The upper body of a 13 kg running robot stands on its waist drive. This part joins the two and closes the bottom of the torso frame.

Origin: on the drive's axis, at the part's underside; x across, y to the back.

- Waist drive below: 50 mm square, four M2.5 threads at (±20, ±20), dowel holes for 2.5 mm pins at (-15.2, 22.3) and (15.2, -22.3). A 2.5 mm cover lies between, with 2.9 mm clearance holes for the pins.
- Frame plates in front and behind, 3 mm thick, inner faces at y = ±22. Each brings M3 screws at x = ±30 and ±44, and 2.5 mm dowels at x = ±37, all 4 mm up. Both are notched 53 mm wide and 8.2 mm high in the middle. The frame is 104 mm wide.
- Battery tray on top: four M3 at (±33, ±8).
- Two leg cables need tying down near x = ±45.
- Loads: 20 N m of twist, and 250 N in any direction at a catching grip, 124 mm behind the axis and 101 mm up.
- Dry, dusty use; 100 a year.

Frame screws at mid-height set the thickness: 8 mm leaves 2.5 mm of metal above and below each M3 thread in the edge.

The body is 104 x 44 mm, to fit between the frame plates. The drive's screws don't fit that depth, since their heads reach y = 22.8. So the middle is a tongue 48 mm wide and 50 deep, which reaches into the notches in the plates and also gives the two dowels their metal.

Those dowels take the twist: 20 N m over two pins 27 mm from the axis is 370 N each. A sideways pull on the grip twists harder: 250 N x 124 mm = 31 N m, or 570 N each, and with its half of the pull itself, 125 N, the rear one bears 680 N. They are pressed in here and slip into the drive, but stand free across the cover. There 680 N x 2.5 mm = 1.7 N m bends the rear pin to about 1100 MPa, which a soft pin doesn't bear. So the two are dowels to ISO 8734, type A, hardened right through: at 550 HV or more, their steel has a strength of about 1800 MPa.

In each long edge one dowel finds a round hole and the other a short slot, so the pair locates the plate without binding. The tray's threads go through, and two 4.5 mm holes take the cable ties.

A pull on the grip tilts the plate with up to 250 N x 160 mm = 40 N m, about 0.5 kN in each of two M2.5 screws. 6061 is cheap to mill, and is anodised.

CAD program (CadQuery, mm):

```python
"""Torso base."""

import cadquery as cq

BOTH = (1, -1)
PITCH = {2: 0.4, 2.5: 0.45, 3: 0.5, 4: 0.7, 5: 0.8, 6: 1}
CLEARANCE = {2: 2.4, 2.5: 2.9, 3: 3.4, 4: 4.5, 5: 5.5}
SUNK_HEAD = 2.24  # ISO 10642 head, in diameters
LEAD_IN = 0.3
PIN_D, PIN_SEAT, PIN_HOLE, PIN_PROUD = 2.5, 2.48, 2.55, 3  # dowels are pressed into a plate, and slip into what it holds
PIN_DEPTH, PIN_SLOT = PIN_PROUD + 0.5, 1  # in a plate's edge the second dowel finds a slot, so much longer than wide

LEG_WIDTH = 50
LEG_CORNER = 20  # retainer and cover screws, from the axis each way
ARM_WIDTH = 44
MOUNT_DEPTH = 5.8
DECK_T = 8
FRAME_W = 104
DECK_SCREWS, DECK_DOWELS = (-44, -30, 30, 44), (-37, 37)
TRAY_SCREWS = [(x, y) for x in (-33, 33) for y in (-8, 8)]
TIE_X = 45
TIE_HOLE = 4.5


def corners(x, y):
    return [(a * x, b * y) for a in BOTH for b in BOTH]


def rear_pins():
    """A module's rear dowels as the link on its back has them."""
    return [(-s * (LEG_CORNER - 4.8), s * (LEG_WIDTH / 2 - 2.7)) for s in BOTH]


def tap(body, points, d, depth):
    """Blind threads, drilled two pitches deeper."""
    return (
        body.pushPoints(points).circle(d / 2).cutBlind(depth)
        .pushPoints(points).circle((d - PITCH[d]) / 2).cutBlind(depth + 2 * PITCH[d])
    )


def dowel_hole_and_slot(body, hole, slot):
    """The hole locates a piece; the slot points at it, and only clocks the piece."""
    mouth = PIN_HOLE + 2 * LEAD_IN
    return (
        body
        # Blind reamed hole, drilled a little deeper
        .pushPoints([hole]).circle(PIN_HOLE / 2).cutBlind(PIN_DEPTH)
        .pushPoints([hole]).circle((PIN_D - 0.1) / 2).cutBlind(PIN_DEPTH + 0.7)
        .pushPoints([hole]).circle(mouth / 2).cutBlind(LEAD_IN, taper=45)
        # Slot
        .pushPoints([slot]).slot2D(PIN_SLOT + PIN_HOLE, PIN_HOLE).cutBlind(PIN_DEPTH)
        .pushPoints([slot]).slot2D(PIN_SLOT + mouth, mouth).cutBlind(LEAD_IN, taper=45)
    )


base = (
    cq.Workplane("XY")
    .rect(LEG_WIDTH - 2, LEG_WIDTH)
    .extrude(DECK_T)
    .union(cq.Workplane("XY").rect(FRAME_W, ARM_WIDTH).extrude(DECK_T))
)

# Inner corners between the middle and the wings
base = (
    base.edges("|Z")
    .edges(cq.selectors.BoxSelector(
        (-LEG_WIDTH / 2, -ARM_WIDTH / 2 - 1, -1),
        (LEG_WIDTH / 2, ARM_WIDTH / 2 + 1, DECK_T + 1),
    ))
    .fillet(2.2)
)

# Holes for the four screws that hold a module by its back, and for the two dowels that take its torque
base = (
    base.copyWorkplane(cq.Workplane("XY", origin=(0, 0, DECK_T)))
    .pushPoints(corners(LEG_CORNER, LEG_CORNER))
    .cskHole(CLEARANCE[2.5], SUNK_HEAD * 2.5, 90)
    .pushPoints([(0, 0)]).hole(LEG_WIDTH - 22)
    .pushPoints(rear_pins()).hole(PIN_SEAT)  # for hardened dowels, ISO 8734 type A, as they stand free across the cover
    .pushPoints(TRAY_SCREWS).hole(3)
    .pushPoints([(s * TIE_X, 0) for s in BOTH]).hole(TIE_HOLE)
)

# Threads and dowel holes in the long edges
for s in BOTH:
    edge = cq.Plane(origin=(0, s * ARM_WIDTH / 2, DECK_T / 2), xDir=(1, 0, 0), normal=(0, -s, 0))
    base = base.copyWorkplane(cq.Workplane(edge))
    base = tap(base, [(x, 0) for x in DECK_SCREWS], 3, MOUNT_DEPTH)
    base = dowel_hole_and_slot(base, *[(x, 0) for x in DECK_DOWELS])

result = base
```
